Thin cords are strung across the spokes of a drone's rotor guard. One of these parts holds a cord at each crossing.

- Spoke: smooth anodised tube, 8 mm outside. The part can be slid on from its end before the rim is fitted, and is fixed anywhere along it.
- Cord: 1.5 mm braid, threaded through, crossing above the tube at right angles.
- The cord is drawn to about 20 N and turns 45° at each spoke, so it pulls the part along the tube with 15 N.
- Outdoors, in rain and sun.
- 64 on each aircraft, 3,840 a year, so each must be cheap and quick to fit.

Nearly four thousand a year repay a small mould, so I shape the clip for one. It is a ring with 2 mm walls and 12 mm long, slit underneath, with two jaws that a 2.2 mm tapping screw pulls together. Friction on the tube then resists the 15 N, and the clip can be set anywhere.

The slit sits 0.7 mm off centre. That leaves 4.9 mm of nylon on the side where the screw cuts its thread, and 3.5 mm on the side it passes freely.

On top stands a 3.6 mm rib with a 2.1 mm eye, 6.8 mm above the tube's axis. About 1.7 mm of nylon remains above and below the cord.

Eye and screw holes all run the same way, so a single side core forms them. The mould parts at the clip's middle and both halves taper slightly from there. PA6 is tough enough for the jaws to bend and the screw to bite.

The model, in build123d:

```python
"""Cord clip."""

from build123d import *

PILOT = {2.2: 1.7, 2.9: 2.3}
SPOKE_D = 8
CORD_RISE = 6.8
CLIP_L, CLIP_W, CLIP_SLIT_X, CLIP_SCREW_Z = 12, 10, 0.7, -8
CUT = Mode.SUBTRACT


def cord_clip_blank():
    """The clip before its cross holes: z along the spoke, y up; it is drafted both ways from its middle."""
    def section(z, draft):
        with BuildSketch(Plane.XY.offset(z)) as sketch:
            Circle(SPOKE_D / 2 + 2 - draft)
            with Locations((0, -7)):
                Rectangle(CLIP_W - 2 * draft, 9 - 2 * draft)
            with Locations((0, 6.5)):
                Rectangle(3.6 - 2 * draft, 6 - 2 * draft)
            Circle(SPOKE_D / 2 + draft / 2, mode=CUT)
            with Locations((CLIP_SLIT_X, -8)):
                Rectangle(1.6 + 2 * draft, 12, mode=CUT)
        return sketch.sketch
    with BuildPart() as clip:
        loft([section(-CLIP_L / 2, 0.07), section(0, 0), section(CLIP_L / 2, 0.07)], ruled=True)
    return clip.part


def cord_clip_pins(end=CLIP_W / 2):
    """What the side core leaves open: the cord's eye, and the screw's clearance and pilot holes."""
    with BuildPart() as pins:
        for diameter, y, x0, x1 in ((2.1, CORD_RISE, -CLIP_W / 2, end), (PILOT[2.2], CLIP_SCREW_Z, -CLIP_W / 2, CLIP_SLIT_X), (2.5, CLIP_SCREW_Z, CLIP_SLIT_X, end)):
            with Locations(Plane.YZ.offset(x0) * Pos(X=y)):
                Cone(diameter / 2, diameter / 2 + (x1 - x0) * 0.01, x1 - x0, align=(Align.CENTER, Align.CENTER, Align.MIN))
    return pins.part


with BuildPart() as clip:
    add(cord_clip_blank())
    add(cord_clip_pins(), mode=CUT)

result = clip.part
```
